- Covers the button cell in the belly of a vibrating toy. It must open only with a tool, and the screw must stay with it.
- Datum: cell centre, x forward, z up, mm; table at z=-9.5.
- Cell 11.6 across, 5.4 thick, axis along y.
- It fills the chassis outline (half width 4.9 at z=0, 1° draft, tail x=-11.3) below z=-2.2 and behind x=5.95, where the opening has a 1.8 corner radius.
- Ahead of that edge the chassis floor lies at z=-7.1 to -6, with free room above it at |y|=1.1–3.6 as far as x=7.2.
- Screw M1.6×6 at x=-8.6: head 3.2×1.3, waist 1.1×3.8 above it. Nut at z=-1.1 to -0.1; point at z=0.3 when tight.
- Pull: 50 N downward at the front edge.
- 200,000 a year; no moving cores.

The pull acts at the front, far from the screw, so the front has to hook. Two tongues, 2.3 wide and 1.7 thick, lap the chassis floor by 1.1 mm. Each takes about 22 N. At the tip, 1.0 mm from the root, that bends it with 20 MPa, which ABS bears. A sill ties the side walls together behind them.

The rest is an injection-moulded tub with 1.1 mm walls. To open, it slides 1.2 mm toward the tail and lifts off, so the sill is hollowed to a radius of 5.95 mm to clear the cell on the way.

The stern is raised 1.4 mm, which keeps the 1.3 mm screw head above the belly line. Driven once through a 1.3 mm hole, the screw runs free there on its waist, and its thread keeps it in. Above the hole, a 1.9 mm bore lets it draw back 2.7 mm. Its point needs 2.5 to come inside the rim, so the door then slides freely.

The part in CadQuery (millimetres):

```python
"""Cell door."""

import math
import cadquery as cq

SCREW_D = 1.6
SCREW_HEAD_D = 3.2
WALL = 1.1
DRAFT = 1
RIB_DRAFT = 0.6
PLAY = 0.05
SLIP = 0.1
LEAD_IN, ROOT_R, COVE_R = 0.3, 0.3, 0.25
HALF, DEPTH, TAIL_X, CORNER_R, BILGE_R = 4.9, 7.1, -11.3, 3, 0.5
FLOOR_Z = WALL - DEPTH
WELL_R = 5.95
POST_Y = 2.9
BOW_X = 16
DOOR_Z = -2.2  # its rim; with the door off, the cell stands 3.6 out of the chassis and is pinched by its faces
DOOR_GAP, JOINT_R = 0.15, 1.8  # the round corner of the joint is a haunch under the bars beside the well of the chassis
TONGUE_W, TONGUE_T, TONGUE_LAP, SILL_X = 2.3, 1.7, 1.1, 4
DOOR_SLIDE = TONGUE_LAP + SLIP  # toward the tail, to free the tongues
SCREW_X = -8.6
STERN_RISE = 1.4
DOOR_HOLE_D = 1.3
SCREW_WAY_D = 1.9
STERN_X = SCREW_X + SCREW_HEAD_D / 2 + 0.2


def hull_plan(inset=0):
    """Outline of the drive unit at its split, from the tail to the bow."""
    tail, bow, half, r = TAIL_X + inset, BOW_X - inset, HALF - inset, CORNER_R - inset
    return (
        cq.Workplane("XY")
        .moveTo(bow, -half)
        .lineTo(bow, half)
        .lineTo(tail + r, half)
        .tangentArcPoint((-r, -r))
        .lineTo(tail, r - half)
        .tangentArcPoint((r, -r))
        .close()
    )


def above_keel(rise=0):
    """All that lies above the keel line; rise lifts it parallel to itself."""
    shift = rise * math.tan(math.radians(45 / 2))
    low = rise - DEPTH
    tail, bow = TAIL_X - WALL, BOW_X + WALL
    keel = [
        (tail, low + STERN_RISE),
        (STERN_X + shift, low + STERN_RISE),
        (STERN_X + STERN_RISE + shift, low),
        (bow, low),
    ]
    return (
        cq.Workplane("XZ")
        .polyline(keel + [(bow, WALL), (tail, WALL)])
        .close()
        .extrude(2 * HALF, both=True)
    )


def hull(inset=0, edge_r=BILGE_R):
    """The outer body that chassis and cell door share; with inset, the room inside it."""
    stern_z = inset - DEPTH + STERN_RISE

    def on_rim(edge):
        # The rim of the underside, without the creases across it.
        c = edge.Center()
        return c.z < stern_z + 0.1 and (abs(c.y) > WALL or c.x < SCREW_X)

    return (
        hull_plan(inset)
        .extrude(-DEPTH - WALL, taper=DRAFT)
        .intersect(above_keel(inset))
        .edges()
        .filter(on_rim)
        .fillet(edge_r)
    )


def door_room():
    """All that lies under the stern and behind the joint of the door. Its front leans, for draft."""
    front = WELL_R - DOOR_GAP
    lean = (DEPTH + DOOR_Z) * math.tan(math.radians(-RIB_DRAFT))
    return (
        cq.Workplane("XZ")
        .polyline([(TAIL_X, DOOR_Z), (TAIL_X, -DEPTH), (front + lean, -DEPTH), (front, DOOR_Z)])
        .close()
        .extrude(HALF, both=True)
        .edges("|Y")
        .edges(">X")
        .fillet(JOINT_R)
    )


def make_cell_door():
    """A tub round the lower third of the cell. Its screw draws back into the boss; the door then slides toward the tail and lifts off."""
    front, tip, outer = WELL_R - DOOR_GAP, WELL_R + TONGUE_LAP, HALF - WALL - LEAD_IN
    under, top = FLOOR_Z + PLAY, FLOOR_Z + PLAY + TONGUE_T
    web = FLOOR_Z + STERN_RISE
    door = hull().cut(hull(WALL, COVE_R))

    # A sill ties the side walls together at the front.
    sill = (
        cq.Workplane("XZ")
        .polyline([(DOOR_SLIDE, FLOOR_Z), (WELL_R, FLOOR_Z), (WELL_R, top), (SILL_X, top)])
        .close()
        .extrude(HALF - WALL / 2, both=True)
    )
    door = door.union(sill).intersect(door_room())

    # Two tongues grow from it, with a round root, and hook over the floor of the chassis.
    tongue = (
        cq.Workplane("XZ")
        .workplane(offset=outer - TONGUE_W / 2)
        .moveTo(SILL_X, FLOOR_Z - WALL / 2)
        .lineTo(front - PLAY, FLOOR_Z - WALL / 2)
        .lineTo(front - PLAY, under - ROOT_R)
        .tangentArcPoint((ROOT_R, ROOT_R))
        .lineTo(tip - LEAD_IN, under)
        .lineTo(tip, under + LEAD_IN)
        .lineTo(tip, top)
        .lineTo(SILL_X, top)
        .close()
        .extrude(TONGUE_W / 2, both=True)
    )
    door = door.union(tongue).union(tongue.mirror("XZ"))

    # The sill is hollowed, so that it clears the cell while the door slides.
    door = door.cut(cq.Workplane("XZ").center(DOOR_SLIDE, 0).circle(WELL_R).extrude(POST_Y, both=True))

    # Boss of the screw: the thread draws back into its bore, and the narrow hole under that keeps it.
    boss_r = SCREW_WAY_D / 2 + WALL
    boss = (
        cq.Workplane("XY", origin=(0, 0, DOOR_Z))
        .moveTo(TAIL_X + WALL / 2, -boss_r)
        .lineTo(SCREW_X, -boss_r)
        .threePointArc((SCREW_X + boss_r, 0), (SCREW_X, boss_r))
        .lineTo(TAIL_X + WALL / 2, boss_r)
        .close()
        .extrude(web - DOOR_Z, taper=-RIB_DRAFT)
    )
    bore = (
        cq.Workplane("XY", origin=(SCREW_X, 0, web))
        .circle(SCREW_WAY_D / 2)
        .extrude(DOOR_Z - web, taper=-RIB_DRAFT)
    )
    return (
        door.union(boss)
        .cut(bore)
        .copyWorkplane(cq.Workplane("YX", origin=(SCREW_X, 0, web - WALL)))
        .pushPoints([(0, 0)])
        .cskHole(DOOR_HOLE_D, SCREW_D, 90, depth=WALL)
    )


result = make_cell_door()
```
